- Keeps a robot's cable bundle off a fast hollow shaft, and gives two grease seals a fixed surface to run on.
- Datum: rear face of the actuator's cap, heights forward through the shaft.
- Cap: 50 mm bore, three M2.5 threads on a 58 mm circle from 30°.
- Shaft: 52 mm bore, up to 2,620 rpm.
- Two FKM lip seals for a 50 mm shaft: one turns with the motor shaft, its lip at about +128; one turns slowly with the output, its lip at about +148. Their free lips measure 48.9 mm, and the tube enters both from behind.
- Cables: a greased bundle 33 mm across, which twists by 180° each way and needs at least 5 mm of room all round.
- Needed: 800 a year.

At 2,620 rpm the inner seal rubs at π × 0.05 × 2,620 / 60 = 6.9 m/s, which would wear a groove in soft metal. The tube is 42CrMo4, turned, induction hardened where the lips run, and ground.

The outside is 49.94 mm and clears the shaft by 1 mm. A 45 mm bore leaves the bundle almost 6 mm all round and the tube a wall of almost 2.5 mm.

The front end is a polished 25° cone that starts at 150 mm, just past the outer lip. Its tip is 46.4 mm across, 1.2 mm a side inside the free lips, so they slide on without folding. The tube ends at 153.8 mm.

At the rear, a flange 64 mm wide and 2 mm thick takes three screws with their heads inside its edge. A 2 mm chamfer opens the bore there, so that the cables do not bend over a sharp corner.

CAD program (CadQuery, mm):

```python
"""Cable tube 45. z = 0 is the actuator's face on its housing; the rear face of the cap lies at z = -84."""

import math
import cadquery as cq

LIP_ANGLE = 25  # of the cone over which a lip seal goes on
TUBE_FLANGE = 2
TUBE_MOUTH = 2  # chamfer where the harness enters a tube

tube_dia = 50 - 0.06
bore = 45
lead_in = 1.75  # depth a side of its lead-in for the seals (ISO 6194)
flange_dia = 50 + 14
screw_pcd, screw_hole = 50 + 8, 2.9

rear_z = -84
back = rear_z - TUBE_FLANGE
cone_z = 66  # the tube's lead-in begins past the outer seal's lip
tip_z = cone_z + round(lead_in / math.tan(math.radians(LIP_ANGLE)), 1)

# It is ground all along, and hard where the two lip seals run; they go on greased, over its polished cone.
tube = (
    cq.Workplane("XZ")
    .polyline([
        (bore / 2, back),
        (flange_dia / 2, back),
        (flange_dia / 2, rear_z),
        (tube_dia / 2, rear_z),
        (tube_dia / 2, cone_z),
        (tube_dia / 2 - lead_in, tip_z),
        (bore / 2, tip_z),
    ])
    .close()
    .revolve(360, (0, 0), (0, 1))
    .faces("<Z").edges(cq.selectors.RadiusNthSelector(0)).chamfer(TUBE_MOUTH)
    .faces("<Z").edges(cq.selectors.RadiusNthSelector(-1)).chamfer(0.3)
    .faces(">Z").edges(cq.selectors.RadiusNthSelector(0)).chamfer(0.3)
)

screw_holes = (
    cq.Workplane("XY", origin=(0, 0, back - 1))
    .polarArray(screw_pcd / 2, 30, 360, 3)
    .circle(screw_hole / 2)
    .extrude(TUBE_FLANGE + 2)
)

result = tube.cut(screw_holes)
```
